The most heavily loaded pinion in a small servo turns on a fixed 1.2 mm hardened pin, at up to 230 rpm and in both directions. It drives a 34-tooth, module 0.4 output wheel, its profile shifted inward by 0.4 module, on an axis 8.8 mm away, at a ratio of 3.4, whose 3 mm face starts 0.05 mm above the pinion's lower end, and it has to turn as one with a 1.3 mm thick steel wheel that sits from 3.5 to 4.8 mm above that end and brings in 0.17 N m at stall. Other parts on the pin leave it the room from -0.05 to 5.05 mm, it runs in grease, and we make 50,000 servos a year with one in each.

The ratio and centre distance fix ten teeth. Cut in the standard way, so few teeth would be undercut at the root, so the profile is shifted outward by 0.4 module, as far as the wheel's is shifted inward, which keeps the axes at 8.8 mm. The tips are shortened a little to keep a usable land. That leaves a 5.0 mm tip circle and about 1 mm of metal between tooth root and bore.

The flanks need to be hard and the core tough: C10C, turned and reamed from bar, hobbed, then case-hardened, except at the end that is staked. The bore is 1.22 mm, for 0.02 mm of play on the pin.

The hob runs through the whole length. Above 3.5 mm the blank is only 4.3 mm across, so the same teeth continue there, cut down. They key into the wheel's toothed hole, and the wheel rests on the ends of the full teeth. The last 0.15 mm is staked outward over it. Torque passes through teeth, not friction. The length is 4.95 mm, which leaves end float.

The model, in FreeCAD:

```python
"""Third pinion."""

import math
import FreeCAD as App
import Part
from FreeCAD import Vector

MESH_4 = (0.4, 10, 34, 0.04)  # module, pinion teeth, output wheel teeth, backlash; the backlash lets the axes stand up to 0.05 mm too close
PINION_SHIFT, PRESSURE_ANGLE = 0.4, 20
TIP_CUT = 0.15  # in modules: the pinions' teeth are shortened to a land of about half a module
PINION_BACKLASH = 0.01  # the wheel takes the rest
PINION_3_H, WHEEL_3_H = 4.95, 1.3
STUB_3 = 4.3
STAKE_H = 0.15
STAKE_LAP = 0.2
GEAR_LEAD_IN = 0.2
PIN_D = 1.2
PIN_PLAY = 0.02


def tip_diameter(module, teeth, shift, backlash):
    return module * (teeth + 2 + 2 * shift - 2 * TIP_CUT * (shift > 0))


def pinion_of(mesh):
    return mesh[0], mesh[1], PINION_SHIFT, PINION_BACKLASH


def gear_outline(module, teeth, shift, backlash):
    """Involute spur teeth, with one tooth on +x."""
    pressure = math.radians(PRESSURE_ANGLE)
    pitch_r = module * teeth / 2
    base_r, root_r = pitch_r * math.cos(pressure), pitch_r - module * (1.25 - shift)
    tip_r = tip_diameter(module, teeth, shift, backlash) / 2
    thickness = module * (math.pi / 2 + 2 * shift * math.tan(pressure)) - backlash

    def half_angle(r):
        roll = math.acos(min(base_r / r, 1))
        return thickness / (2 * pitch_r) + math.tan(pressure) - pressure - math.tan(roll) + roll

    def at(r, turn):
        return Vector(r * math.cos(turn), r * math.sin(turn), 0)

    start_r, step = max(base_r, root_r), 2 * math.pi / teeth
    radii = (start_r, (start_r + tip_r) / 2, tip_r)
    low = [at(r, -half_angle(r)) for r in radii]
    high = [at(r, half_angle(r)) for r in reversed(radii)]
    root_low, root_high = at(root_r, -half_angle(root_r)), at(root_r, half_angle(root_r))

    tooth = [Part.Arc(*low), Part.Arc(low[-1], at(tip_r, 0), high[0]), Part.Arc(*high)]
    if start_r > root_r:
        tooth = [Part.LineSegment(root_low, low[0])] + tooth + [Part.LineSegment(high[-1], root_high)]
    tooth.append(Part.Arc(root_high, at(root_r, step / 2), at(root_r, step - half_angle(root_r))))
    edges = [curve.toShape() for curve in tooth]
    return Part.Face(Part.Wire([
        edge.rotated(Vector(0, 0, 0), Vector(0, 0, 1), 360 * k / teeth)
        for k in range(teeth) for edge in edges
    ]))


def lead_in(d, z, way, size=0.2):
    """The chamfer at the mouth of a hole that runs up (way 1) or down (-1) from z."""
    return Part.makeCone(d / 2 + size, d / 2, size, Vector(0, 0, z), Vector(0, 0, way))


def pinion_profile(mesh, height, stub_d, grip):
    """Outline of a pinion as (radius, height); the stub is at the top, staked over a wheel that is grip thick."""
    tip_r = tip_diameter(*pinion_of(mesh)) / 2
    head_r, neck = stub_d / 2 + STAKE_LAP, height - STAKE_H
    return [(head_r, height), (head_r, neck), (stub_d / 2, neck), (stub_d / 2, neck - grip), (tip_r, neck - grip), (tip_r, 0)]


def pinion(mesh, profile, bore):
    height = profile[0][1]
    gear = gear_outline(*pinion_of(mesh)).extrude(Vector(0, 0, height))

    # turn the teeth down to the stub; the profile starts on +y, in a gap between teeth
    outside = 2 * profile[-1][0]
    points = profile[:4] + [(outside, profile[3][1]), (outside, height)]
    points = [Vector(0, r, z) for r, z in points]
    waste = Part.Face(Part.makePolygon(points + points[:1]))
    gear = gear.cut(waste.revolve(Vector(0, 0, 0), Vector(0, 0, 1), 360))

    gear = gear.cut(Part.makeCylinder(bore / 2, height + 2, Vector(0, 0, -1)))
    gear = gear.cut(lead_in(bore, 0, 1, GEAR_LEAD_IN))
    gear = gear.cut(lead_in(bore, height, -1, GEAR_LEAD_IN))
    return gear


PINION_3 = (MESH_4, pinion_profile(MESH_4, PINION_3_H, STUB_3, WHEEL_3_H), PIN_D + PIN_PLAY)

result = pinion(*PINION_3)
Part.show(result)
```
